We need a hand-turned collar that clamps a clip-on's connector against an eyepiece mount. Measure forward from the mount's plate.

- Mount spigot: male M55 × 0.75, from 4.8 to 9.4 mm, thread start not timed. A 1 mm O-ring on a 53.5 mm floor, centred at 4.2 mm, must drag on the collar at every angle.
- Connector: 48.4 mm body with five lugs, 53.8 mm across, 32° wide at the tip, 40° at the root, 2.5 mm tip corners. Their rear faces seat at 5.6 mm, in recesses that cut through the spigot's thread and keep the lugs from turning. They are 4.4 ± 0.15 mm thick at the middle, and their front faces slope 4.5 mm per turn. The clip-on's body starts at 13 mm.
- Stop: a fixed 2 mm dog at 28.1 mm radius, reaching 2 mm, allows 54° of turn under 4 N·m. Seen from the eye, it stands 18° clockwise from the middle of the nearest lug.
- Strap slots begin at 31.2 mm radius.

One lug may see 120 N. Wet, gloved use; yearly need 500.

Thread pitch alone closes only 0.11 mm in 54°, less than the lugs' 0.3 mm spread. So five tabs carry the lugs' own 4.5 mm slope, and with the thread they close 0.53 mm in 36°.

I turn the collar from 6061-T6 tube, 60 mm outside and 11.5 mm long, mill gaps, ramps and slots, then tumble and anodise it. The gaps are 54 mm across and the tabs 48.8 mm, so a tab covers 2.5 mm of each lug. A tab is 1.7 mm thick at its middle. With half the lug covered, 120 N on a 1.95 mm lever gives 120 × 1.95/3.15 = about 75 MPa.

The thread is not timed, so the rear edge has five round-ended stop slots, 72° apart. Moving to the next one shifts the collar 0.15 mm, and the fitter chooses the slot that locks nearest 36°. 

Behind the thread a 55.2 mm bore squeezes the O-ring by 15%. The smooth rim's grip in wet gloves is to be tested.

The part in CadQuery (millimetres):

```python
"""Locking collar, as it stands when open: z = 0 is its front face, 11.8 mm forward of the mount's plate, and z rises toward the plate."""

from math import cos, degrees, radians, sin
import cadquery as cq

OVER = 0.2
TABS = 5
TAB_D = 48.8
GAP_D = 54
GAP_MOUTH, GAP_FLOOR, GAP_R = 21, 16.5, 2.2  # half angles of a gap, and its corner radius
LOCK_D, LOCK_LEAD, RAMP_LEAD = 55, 0.75, 4.5  # the collar's thread, and the ramps behind its tabs
LOCK_TURN = 54
LOCKED = 180 / TABS  # nominal lugs are tight here; 0.26 thicker or thinner, they are still half under the tabs
BUMP_ANGLE = -90  # the stop's dog, with the collar open and a lug at 0
STOP_SCREW_AT = 28.1
DOG_D = 2
STOP_PLAY = 0.1  # round the dog
COLLAR_D = 60
COLLAR_L = 11.5
COLLAR_CHAMFER = 1
COLLAR_EDGE = 0.1
RIM_T, TAB_T = 2, 1.7  # the front rim as turned, and a tab at the middle of its ramp
RAMP_DROP = 2 * (RIM_T - TAB_T)
RAMP_ANGLE = 360 * RAMP_DROP / RAMP_LEAD
COLLAR_BORE, COLLAR_MOUTH, DRAG_FROM = LOCK_D + OVER, 55.5, 6.8  # the bore rubs on the drag ring
STOP_SLOT_W, STOP_SLOT_DEPTH = DOG_D + 2 * STOP_PLAY, 2.5
STOP_SLOT_Z = COLLAR_L - STOP_SLOT_DEPTH
RELIEF_END = RIM_T + 2 * LOCK_LEAD
COLLAR_OUT = [(COLLAR_D - 2 * COLLAR_CHAMFER, 0), (COLLAR_D, COLLAR_CHAMFER), (COLLAR_D, COLLAR_L - COLLAR_EDGE),
              (COLLAR_D - 2 * COLLAR_EDGE, COLLAR_L)]
COLLAR_IN = [(TAB_D, 0), (TAB_D, RIM_T), (COLLAR_BORE, RIM_T), (COLLAR_BORE, RELIEF_END), (LOCK_D, RELIEF_END),
             (LOCK_D, DRAG_FROM - 0.5), (COLLAR_BORE, DRAG_FROM),
             (COLLAR_BORE, STOP_SLOT_Z - 0.5), (COLLAR_MOUTH, STOP_SLOT_Z), (COLLAR_MOUTH, COLLAR_L)]


def polar(r, angle):
    return r * cos(radians(angle)), r * sin(radians(angle))


def bayonet(d, half_angle):
    """The opening between the tabs, with five gaps out to diameter d."""
    lobes = cq.Workplane("XY").moveTo(*polar(TAB_D / 2, -GAP_MOUTH))
    for a in range(0, 360, 360 // TABS):
        lobes = (
            lobes.lineTo(*polar(d / 2, a - half_angle))
            .threePointArc(polar(d / 2, a), polar(d / 2, a + half_angle))
            .lineTo(*polar(TAB_D / 2, a + GAP_MOUTH))
            .threePointArc(polar(TAB_D / 2, a + 180 / TABS), polar(TAB_D / 2, a + 360 / TABS - GAP_MOUTH))
        )
    return lobes.close().extrude(RIM_T).edges("|Z").fillet(GAP_R)


def tab_ramp():
    """What is milled off the back of one tab; its thin end leads as the collar locks."""
    helix = cq.Wire.makeHelix(RAMP_LEAD, RAMP_DROP, GAP_D / 2, lefthand=True)
    return (
        cq.Workplane("XZ")
        .moveTo(TAB_D - GAP_D / 2, 0)
        .rect(GAP_D - TAB_D, RIM_T, centered=False)
        .sweep(helix, isFrenet=True)
        .rotate((0, 0, 0), (0, 0, 1), LOCKED + RAMP_ANGLE / 2)
        .translate((0, 0, RIM_T - RAMP_DROP))
    )


def stop_slot():
    """Its round ends cradle the stop screw's dog at 0 and at LOCK_TURN."""
    play = degrees(STOP_PLAY / STOP_SCREW_AT)
    start, middle, end = BUMP_ANGLE - play, BUMP_ANGLE - LOCK_TURN / 2, BUMP_ANGLE - LOCK_TURN + play
    inner, outer = STOP_SCREW_AT - STOP_SLOT_W / 2, STOP_SCREW_AT + STOP_SLOT_W / 2
    return (
        cq.Workplane("XY", origin=(0, 0, STOP_SLOT_Z))
        .moveTo(*polar(outer, start))
        .threePointArc(polar(outer, middle), polar(outer, end))
        .tangentArcPoint(polar(inner, end), relative=False)
        .threePointArc(polar(inner, middle), polar(inner, start))
        .tangentArcPoint(polar(outer, start), relative=False)
        .close()
        .extrude(STOP_SLOT_DEPTH)
    )


collar = (
    cq.Workplane("XZ")
    .polyline([(d / 2, z) for d, z in COLLAR_OUT + COLLAR_IN[::-1]])
    .close()
    .revolve(360, (0, 0), (0, 1))
    .cut(bayonet(GAP_D, GAP_FLOOR))
)
ramp, slot = tab_ramp(), stop_slot()
for a in range(0, 360, 360 // TABS):
    collar = collar.cut(ramp.rotate((0, 0, 0), (0, 0, 1), a))
    collar = collar.cut(slot.rotate((0, 0, 0), (0, 0, 1), a))

result = collar
```
